- Connects a semiconducting coating on a resin bushing to the metal next to it. It carries only a tiny charging current but must never lose touch.
- One part should serve two places, each with an M8 bolt as datum.
- In the bore (three a switch): bolted to a blade's flat face under a hexagon head. The bore's wall is 18 mm above that face. The bushing is slid on from the bolt's side.
- At the neck (four a switch): clamped to a flat cradle wall under a tube of 16 mm diameter. The neck is a cylinder of 74 mm diameter, its axis 80 mm to the side of the bolt and 50 mm above the wall.
- It turns with the rotor, in a dry room, and nobody can reach it later.
- 7,000 a year.

Both places can share one reach. At the neck, a tip 61.5 mm from the bolt and 18 mm up just meets the 74 mm cylinder. In the bore the height is also 18 mm, and the length is free.

The part is a leaf spring of 0.5 mm phosphor bronze, which conducts, doesn't rust and keeps its spring. It is laser-cut and folded, with an inside radius of four thicknesses so that it doesn't crack.

The foot is 16 mm wide, like the tube that clamps it. The fold comes 13 mm from the hole, clear of tube and bolt head. From there the leaf rises at 20 degrees, and a bushing slid on from the bolt's side rides up it and presses it down.

The leaf narrows to about 5 mm at the tip, which spreads the bending along it. It is folded 8 degrees steeper than it stands in place. At 0.32 N/mm x 7 mm that presses the tip on with about 2 N.

The part in CadQuery (millimetres):

```python
"""Screen finger, drawn as it stands in place, pressed down; it is folded 8 degrees steeper."""

import math

import cadquery as cq

CLEAR = {8: 8.5, 10: 11, 12: 13, 16: 17.5}  # bolt holes
FINGER_T, FINGER_BEND, FINGER_ROOT, FINGER_L, FINGER_H, FINGER_TIP = 0.5, 4, 13, 61.5, 18, 5
TUBE_D = 16

slope = math.atan2(FINGER_H - FINGER_T / 2, FINGER_L - FINGER_ROOT)
miter = FINGER_T / 2 * math.tan(slope / 2)
end_x, end_z = FINGER_T / 2 * math.sin(slope), FINGER_T / 2 * math.cos(slope)

# Sheet folded along y; FINGER_BEND: the inside radius in thicknesses
sheet = (
    cq.Workplane("XZ")
    .polyline([
        (-TUBE_D / 2, 0),
        (FINGER_ROOT + miter, 0),
        (FINGER_L + end_x, FINGER_H - end_z),
        (FINGER_L - end_x, FINGER_H + end_z),
        (FINGER_ROOT - miter, FINGER_T),
        (-TUBE_D / 2, FINGER_T),
    ])
    .close()
    .extrude(TUBE_D / 2, both=True)
    .edges(cq.selectors.NearestToPointSelector((FINGER_ROOT - miter, 0, FINGER_T)))
    .fillet(FINGER_BEND * FINGER_T)
    .edges(cq.selectors.NearestToPointSelector((FINGER_ROOT + miter, 0, 0)))
    .fillet((FINGER_BEND + 1) * FINGER_T)
)

# Tapered outline seen from above, with the bolt hole
outline = (
    cq.Workplane("XY")
    .polyline([
        (-TUBE_D, -TUBE_D / 2),
        (FINGER_ROOT, -TUBE_D / 2),
        (FINGER_L + 1, -FINGER_TIP / 2),
        (FINGER_L + 1, FINGER_TIP / 2),
        (FINGER_ROOT, TUBE_D / 2),
        (-TUBE_D, TUBE_D / 2),
    ])
    .close()
    .moveTo(0, 0)
    .circle(CLEAR[8] / 2)
    .extrude(2 * FINGER_H, both=True)
)

finger = sheet.intersect(outline)

result = finger
```
